A belt tensioner is damped by a lining that rubs inside its swinging aluminium arm. The lining sits on the outside of a curved steel band, 23.5 mm in outer radius, 1 mm thick and 14 mm high, which stands on a cast floor. The band has four 5 mm holes at 45°, 75°, 105° and 135°, 7 mm over the floor; a steel coil lies tight against its inside. The arm's wall has a radius of 25.43 mm at floor level and closes by 1.5° going up. The coil presses outward at 90° with up to 1,600 N while the arm swings through 35° and flutters. Friction should raise the lifting effort 20 to 45% above the mean of lifting and return. It runs dry, at −40 to 120 °C, and 100,000 are needed a year.

Moulding the lining straight on to the band removes any fit between them, and PA6 flows into a wall of only 1.6 to 1.9 mm.

The arc spans 120°, centred on the thrust. With 13.2 mm of height the pressure is 1,600/(43.6 × 13.2) = 2.8 MPa. The outer face leans 1.5° with the arm's wall, so it bears over its whole height.

Four pegs fill the band's holes and carry the drag. They end flush with its inside, so they don't hold the coil off the steel.

The lower edge stops 0.8 mm above the floor. It takes the gate, whose vestige can stand 0.5 mm proud, and the band alone stands on the floor.

The weak point is the material's dry friction. Above a coefficient of about 0.24 the damping is estimated to pass 45%, and plain PA6 runs dry on metal at about 0.3 to 0.4, which would give some 55 to 70%. So the lining is PA6 with 20% PTFE, which runs at about 0.2. By the same estimate each 0.1 of friction is worth some 15 points of damping, so it gives about 55 − 15 = 40%, within the limit but not far below it. Friction and heat ageing must still be tested.

The part in CadQuery (millimetres):

```python
"""Damping shoe. A lining of PA6 with 20% PTFE, moulded on the band, which the coil presses on the arm's wall a quarter turn from the wire's end"""

from math import radians, tan
import cadquery as cq

DRAFT = 1
CORE_DRAFT = 1.5
FILLET = 1
RIB_FILLET = 0.6
GAP = 0.8
GATE_ROOM = 0.8  # over a moulding's gate, whose vestige stands up to 0.5 proud
CUP_D = 57.5
CUP_BORE = 51
LEDGE = 4
SPIGOT_H = 2.5
WIRE_W = 6
COIL_D = 39
SHOE_SPAN, SHOE_H, PEGS, PEG_D = 120, 14, 4, 5
BAND_T = 1
RIM = LEDGE + GAP
FLOOR = RIM + SPIGOT_H
COIL_OUTSIDE = (COIL_D + WIRE_W) / 2


def lean(height, angle):
    return height * tan(radians(angle))


def cup_bore(height):
    """The radius of the arm's friction wall at a height over the engine face that carries the tensioner.

    The band's floor, where the part has its z = 0, is FLOOR (7.3 mm) over that face.
    """
    return CUP_BORE / 2 - lean(height - RIM, CORE_DRAFT)


def pegs():
    """They key the shoe in the holes of its band"""
    step = SHOE_SPAN / PEGS
    peg = (
        cq.Workplane("YZ", origin=(COIL_OUTSIDE, 0, SHOE_H / 2))
        .circle(PEG_D / 2)
        .extrude(1.5 * BAND_T, both=True)
        .cut(cq.Workplane("XY").circle(COIL_OUTSIDE).extrude(SHOE_H))
    )
    keys = cq.Workplane("XY")
    for i in range(PEGS):
        angle = 90 - (SHOE_SPAN - step) / 2 + i * step
        keys = keys.add(peg.rotate((0, 0, 0), (0, 0, 1), angle))
    return keys


back, start = COIL_OUTSIDE + BAND_T, 90 - SHOE_SPAN / 2

# The lower edge takes the gate, and stops short of the floor on which the band stands
shoe = (
    cq.Workplane("XZ")
    .polyline([
        (back, GATE_ROOM),
        (cup_bore(FLOOR + GATE_ROOM), GATE_ROOM),
        (cup_bore(FLOOR + SHOE_H), SHOE_H),
        (back, SHOE_H),
    ])
    .close()
    .revolve(SHOE_SPAN, (0, 0, 0), (0, 1, 0))
    .faces(">Z")
    .edges(cq.selectors.RadiusNthSelector(-1))
    .fillet(RIB_FILLET)
    .rotate((0, 0, 0), (0, 0, 1), start)
)

foot = FILLET / 2
head = foot + lean(SHOE_H, DRAFT)
end_cut = (
    cq.Workplane("YZ")
    .polyline([(-foot, 0), (foot, 0), (head, SHOE_H), (-head, SHOE_H)])
    .close()
    .extrude(CUP_D)
)
for end in (start, start + SHOE_SPAN):
    shoe = shoe.cut(end_cut.rotate((0, 0, 0), (0, 0, 1), end))

for peg in pegs().vals():
    shoe = shoe.union(cq.Workplane(obj=peg))

result = shoe
```
